Job: the pivot on which a drone's arm folds by hand. 6,000 a year.

It stands upright through four aluminium ears, all with 6 mm reamed holes. Measured down from the top ear's upper face, the ears lie at 0 to 5.5, 6.5 to 12, 30 to 35.5 and 36.5 to 42 mm. The outer two belong to the fixed knuckle, the inner two to the arm. Nylon washers sit between them.

Under the lowest ear come two nested disc springs, 6.2 mm bore and 1.5 mm high as fitted, then an M6 lock nut, 7 mm high. The nut must be able to draw the outer ears together onto the washers.

At full thrust each pair of ears shears the pin with up to 2.8 kN. It is tightened from above with a hexagon key, and stays outdoors in fertiliser and pesticide mist.

The holes set the diameter, and bending decides the steel. The shank is 5.94 mm, an easy fit in the 6 mm holes, and 2.8 kN / 27.7 mm² gives 101 MPa of shear. Stainless 304 bears that and the chemicals, but not the bending. The washers are 1.5 mm thick and let into the ears, which leaves these 5.2 mm thick round the pin. The middles of two neighbouring ears lie 6.7 mm apart there, so the pin may have to take 2.8 kN x 6.7 mm = 18.8 N m, which is 912 MPa on its section modulus of 20.6 mm³. Even if each ear bore only on the 1.5 mm next to the washer, where the aluminium would already take 314 MPa, the two loads would lie 3 mm apart and bend the pin with 408 MPa, and soft 304 yields at about 205 MPa. A pin of 304 would therefore take a bend at full thrust. So the pin is of stainless 17-4PH, headed and rolled soft, then solution treated in vacuum, which leaves no scale, and aged at 550 °C to a yield strength of 1000 MPa. That is about 10% more than the 912 MPa. This steel resists the chemicals about as well as 304.

At 6,000 a year the pin is cold headed from wire: the end is extruded, the head upset in two blows, and the M6 thread rolled. Nothing is machined.

The plain shank is 41 mm long, 1 mm less than the stack of ears. So it passes both shear planes at full diameter, yet never stops the nut from drawing the fork shut. The thread runs from 42 to 52 mm. Springs and nut end at 50.5 mm, which leaves 1.5 mm showing beyond the nut's locking ring.

The head is 10.5 mm across and 3 mm high, with a 4 mm hexagon socket 2.2 mm deep.

The model, in FreeCAD:

```python
"""Hinge pin, of stainless 17-4PH, aged at 550 °C after heading and rolling."""

import math
import FreeCAD as App
import Part
from FreeCAD import Vector

PITCH = {3: 0.5, 4: 0.7, 5: 0.8, 6: 1}
LEAD_IN = 0.5
HINGE_HEAD, HINGE_KEY, HINGE_SHANK, HINGE_LONG = (10.5, 3), (4, 2.2), 41, 52
PIN_D = 5.94


def turned(profile):
    """A solid of revolution about z from (radius, z) corners."""
    corners = [Vector(x, 0, z) for x, z in profile]
    section = Part.Face(Part.makePolygon(corners + corners[:1]))
    return section.revolve(Vector(0, 0, 0), Vector(0, 0, 1), 360)


def hinge_pin_profile():
    """A plain shank through all four ears, and M6 for the lock nut."""
    (head, high), blank, run_out = HINGE_HEAD, (6 - 0.65 * PITCH[6]) / 2, -HINGE_SHANK - PITCH[6]
    r = 6 / 2
    return [(0, -HINGE_LONG), (r - LEAD_IN, -HINGE_LONG), (r, LEAD_IN - HINGE_LONG), (r, run_out), (blank, run_out),
            (blank, -HINGE_SHANK), (PIN_D / 2, -HINGE_SHANK), (PIN_D / 2, 0),
            (head / 2, 0), (head / 2, high - 1), (head / 2 - 1.5, high), (0, high)]


pin = turned(hinge_pin_profile())

corner = HINGE_KEY[0] / 2 / math.cos(math.pi / 6)
hexagon = [Vector(corner * math.cos(i * math.pi / 3), corner * math.sin(i * math.pi / 3), HINGE_HEAD[1]) for i in range(6)]
key = Part.Face(Part.makePolygon(hexagon + hexagon[:1])).extrude(Vector(0, 0, -HINGE_KEY[1]))

result = pin.cut(key)
Part.show(result)
```
